- Clamps a silicone wiper lip to its bar under a steam hood; the lip wears and is changed in the field.
- Datum: one end of the lip and the line of its bolt holes.
- The lip is 2,000 long and 6 thick. Its upper edge lies 18 above the bolt line.
- The bar behind it is aluminium angle and ends 19 below the bolt line.
- Lip and bar share eight M6 bolt places, the first 60 from the end and the rest 268.5 apart. Spacers 5 long pass through the lip.
- A second lip, clamped in the same way, begins where this one ends.
- The lip may snag with 300 N.
- Steam and hot water; ten a year.

The strip must spread the bolts' grip along a soft lip and survive steam. It is 4 mm aluminium 6061-T6, the same metal as the bar, so both grow alike when the steam heats them and the holes stay in line. Laser cutting gives outline and holes in one step.

It is 36 high, 18 above and below the bolt line. It so covers the lip up to its edge and stops 1 mm short of the bar's, so the bar backs the lip over the strip's whole height. At 1,998 long it ends 1 mm inside the lip at each end, so two strips in a row do not touch.

The eight holes are 6.6 for M6. The bolts tighten the strip on the 5 mm spacers, which squeezes the 6 mm lip by 1 mm there. Between bolts the thin strip bows and the squeeze is less, but the spacers pass through the lip and keep it from pulling out.

CAD program (build123d, mm):

```python
"""Lip strip."""

from functools import cache, wraps
from math import acos, degrees, radians, tan
from build123d import *

WIPER_L = 2000
LIP_BOLT_XS = [60 + 268.5 * k for k in range(8)]
LIP_BOLT_Z = -103
STRIP_T = 4
CUT = Mode.SUBTRACT


def piece(make):
    """Builds a piece once, and labels it with its name."""
    @cache
    @wraps(make)
    def labelled():
        part = make()
        part.label = make.__name__.removeprefix("make_").replace("_", " ").capitalize()
        return part
    return labelled


def outline(*points):
    """A face through points, anticlockwise. (x, y) is a corner, (x, y, -r) a corner rounded by r, (x, y, r) an eye of radius r about that centre."""
    nodes = [(Vector(p[0], p[1]), p[2] if len(p) > 2 else 0) for p in points]
    sides = []
    for (a, ra), (b, rb) in zip(nodes, nodes[1:] + nodes[:1]):
        ra, rb = max(ra, 0), max(rb, 0)
        out = (b - a).normalized().rotate(Axis.Z, -degrees(acos((ra - rb) / (b - a).length)))
        sides.append([a + out * ra, b + out * rb, Vector(-out.Y, out.X)])
    for (_, r), before, after in zip(nodes, sides[-1:] + sides, sides):
        if r < 0:
            setback = -r * tan(radians(before[2].get_angle(after[2])) / 2)
            before[1], after[0] = before[1] - before[2] * setback, after[0] + after[2] * setback
    edges = []
    for (_, r), before, after in zip(nodes, sides[-1:] + sides, sides):
        if r:
            edges.append(Edge.make_tangent_arc(before[1], before[2], after[0]))
        edges.append(Edge.make_line(after[0], after[1]))
    return Face(Wire(edges))


def panel(x0, x1, y0, y1, r=0):
    return outline((x0, y0, -r), (x1, y0, -r), (x1, y1, -r), (x0, y1, -r))


def drill(d, at, on=Plane.XY, depth=None):
    """Holes at these points of a plane: through all, or depth deep behind it."""
    with Locations(on), Locations(*at):
        if depth:
            Cylinder(d / 2, depth, align=(Align.CENTER, Align.CENTER, Align.MAX), mode=CUT)
        else:
            Hole(d / 2)


@piece
def make_lip_strip():
    """x = 0 is the lip's end. y = 0 is the hood's top, so the bolt line lies at y = -103."""
    with BuildPart() as part:
        extrude(panel(1, WIPER_L - 1, LIP_BOLT_Z - 18, LIP_BOLT_Z + 18), STRIP_T)
        drill(6.6, [(x, LIP_BOLT_Z) for x in LIP_BOLT_XS])
    return part.part


result = make_lip_strip()
```
